- Job: the front side of a welded cradle that carries a welding positioner's turntable. It stiffens the deck and holds a torch stand.
- Datum: the spindle's axis at the deck's top face; x to the right, z up.
- Deck: 10 mm thick, from x = -128 to 180. Its front edge, 95 mm in front of the axis, is welded to the wall.
- End plates: welded behind the wall, with inner faces at x = -118 and 170. Their outer faces, at -129 and 181, are machined later and must stay clear.
- Sheet cover below: its upper edge is at z = -60.5, its outside 105 mm in front of the axis.
- Torch stand: four M8 screws at x = ±28, z = -20 and -45; 5 kg, centred 300 mm out.
- Load: 500 N down at x = 0.
- Dry workshop with weld spatter. 300 a year.

A length of 60 x 10 mm flat bar does this job with a saw cut at each end and four tapped holes. S235 welds readily to the deck and end plates.

The bar is 308 mm long, from x = -128 to 180, so it stops 1 mm short of each machined end face. At 60 mm high it ends 0.5 mm above the cover, and at 10 mm thick it lies flush with the cover's outside.

As a beam between the end plates it sees 500 x 118 x 170 / 288 = 35 N m. Over 6,000 mm³ that is 6 MPa. The thickness is really there for the threads: the stand's 15 N m, over a 25 mm screw spacing, pulls each upper screw with about 300 N, and M8 gets 10 mm of thread. The holes go right through, which makes them easy to tap. The edges of the sawn ends are rounded to 0.5 mm.

CAD program (CadQuery, mm):

```python
"""Front wall, drawn lying flat: x is the brief's x, y is the brief's z, and z points to the front, with z = 0 at the outer face, 105 mm in front of the spindle's axis."""

import cadquery as cq

EDGE_R = 0.5
LEFT = -128
RIGHT = 180
DECK_T = 10
WALL_H = 60
CRADLE_L = RIGHT - LEFT
CRADLE_MID = (LEFT + RIGHT) / 2
TORCH_HOLES = [(x, z) for x in (-28, 28) for z in (-20, -45)]  # M8, for a torch stand

places = TORCH_HOLES
m = 8

wall = (
    cq.Workplane("XY", origin=(CRADLE_MID, -WALL_H / 2, -DECK_T))
    .box(CRADLE_L, WALL_H, DECK_T, centered=(True, True, False))
    .faces("<X or >X")
    .edges()
    .fillet(EDGE_R)
    .faces(">Z")
    .workplane(origin=(0, 0, 0))
    .pushPoints(places)
    .hole(m)
)

result = wall
```
